Between a steel bracket on a robot and the plastic powder gun under it lies a 15 mm gap, and the piece that fills it must carry the gun's 0.7 kg and a 50 N downward tug on its hose, 52 mm behind the gun's body. Measured forward from the body's rear end, the gun's top has three bosses at 34, 70 and 106 mm, each 8 mm across and 10 mm high with a blind M4 thread for insulating screws whose heads are 7 mm wide and 2.6 mm high, and the bracket has clearance holes for M6 bolts at 50 and 91 mm. A 100 kV unit lies right under the gun's 3 mm roof, so metal must keep its distance; the piece may be up to 40 mm wide, and 300 are needed a year.

Insulation decides the material. Acetal is stiff, insulates and mills cleanly from bar, and a mould for so plain a block wouldn't pay at 300 a year.

The block is 108 × 28 × 15 mm. Its upper 8 mm lean in at 30°, which leaves about 19 mm of width under the bracket. Two 9 mm holes, 9 mm deep, take self-tapping steel inserts for the M6 bolts. The inserts are 8 mm long, so their metal ends 7 mm above the gun's roof.

From below, three sockets of 8.5 mm slip over the bosses, which take the side loads. The screws clamp a 2 mm web above each socket, and their heads sink 3 mm, clear of the bracket. If the hose's tug tips the gun about the block's front end, the rear screw alone sees 50 × 174 / 88 = 99 N, or about 11 MPa in a plastic M4.

CAD program (FreeCAD, mm):

```python
"""Gun saddle."""

import math
import FreeCAD as App
import Part
from FreeCAD import Vector

Z = Vector(0, 0, 1)
CLEARANCE = {3: 3.4, 4: 4.5, 5: 5.5, 6: 6.6}
BRACKET_DROP = 60
BRACKET_BOLTS = (31, 72)
GUN_BACK, GUN_DROP = 19, 113  # the gun's own origin is on its axis, at the back of its body
GUN_TOP = 38
SADDLE_FROM, SADDLE_TO, SADDLE_W, SADDLE_BEVEL, SADDLE_SCREWS = 14, 122, 28, 8, (34, 70, 106)


def rectangle(x0, x1, y0, y1, radius, z=0, inset=0):
    """A wire with rounded corners at height z, drawn in by inset."""
    r = radius - inset
    centres = [(x1 - radius, y0 + radius, 270), (x1 - radius, y1 - radius, 0),
               (x0 + radius, y1 - radius, 90), (x0 + radius, y0 + radius, 180)]
    arcs = [Part.makeCircle(r, Vector(x, y, z), Z, a, a + 90) for x, y, a in centres]
    edges = []
    for arc, following in zip(arcs, arcs[1:] + arcs[:1]):
        start = arc.valueAt(arc.LastParameter)
        end = following.valueAt(following.FirstParameter)
        edges += [arc, Part.makeLine(start, end)]
    return Part.Wire(edges)


def holes(points, out, d, depth):
    return [Part.makeCylinder(d / 2, depth, Vector(*p), out) for p in points]


SADDLE_H = GUN_DROP - BRACKET_DROP - GUN_TOP
SADDLE_SEAT = 12
GUN_BOSS_D = 8
GUN_BOSS_H = 10
SADDLE_SCREW = (4, 10, 7, 2.6)  # ISO 1207: thread, length, head; of plastic, so that no metal points at the 100 kV unit
INSERT_LEN = 8
INSERT_HOLE = 9
SADDLE_OUTLINE = (SADDLE_FROM, SADDLE_TO, -SADDLE_W / 2, SADDLE_W / 2, 5.5)

inserts = holes([(x + GUN_BACK, 0, SADDLE_H - INSERT_LEN - 1) for x in BRACKET_BOLTS], Z, INSERT_HOLE, INSERT_LEN + 1.5)
body_screws = holes([(x, 0, SADDLE_H) for x in SADDLE_SCREWS], -Z, CLEARANCE[SADDLE_SCREW[0]], SADDLE_H + 0.5)
screw_seats = holes([(x, 0, SADDLE_SEAT) for x in SADDLE_SCREWS], Z, 7.5, SADDLE_H)
# sockets for the bosses
sockets = holes([(x, 0, GUN_BOSS_H) for x in SADDLE_SCREWS], -Z, GUN_BOSS_D + 0.5, GUN_BOSS_H + 0.5)

shoulder = SADDLE_H - SADDLE_BEVEL
base = Part.Face(rectangle(*SADDLE_OUTLINE)).extrude(Vector(0, 0, shoulder))
bevel = Part.makeLoft([rectangle(*SADDLE_OUTLINE, z=shoulder),
                       rectangle(*SADDLE_OUTLINE, z=SADDLE_H, inset=SADDLE_BEVEL * math.tan(math.radians(30)))], True, True)
saddle = base.fuse(bevel).removeSplitter()
for tools in (inserts, screw_seats, sockets, body_screws):
    saddle = saddle.cut(tools)

result = saddle
Part.show(result)
```
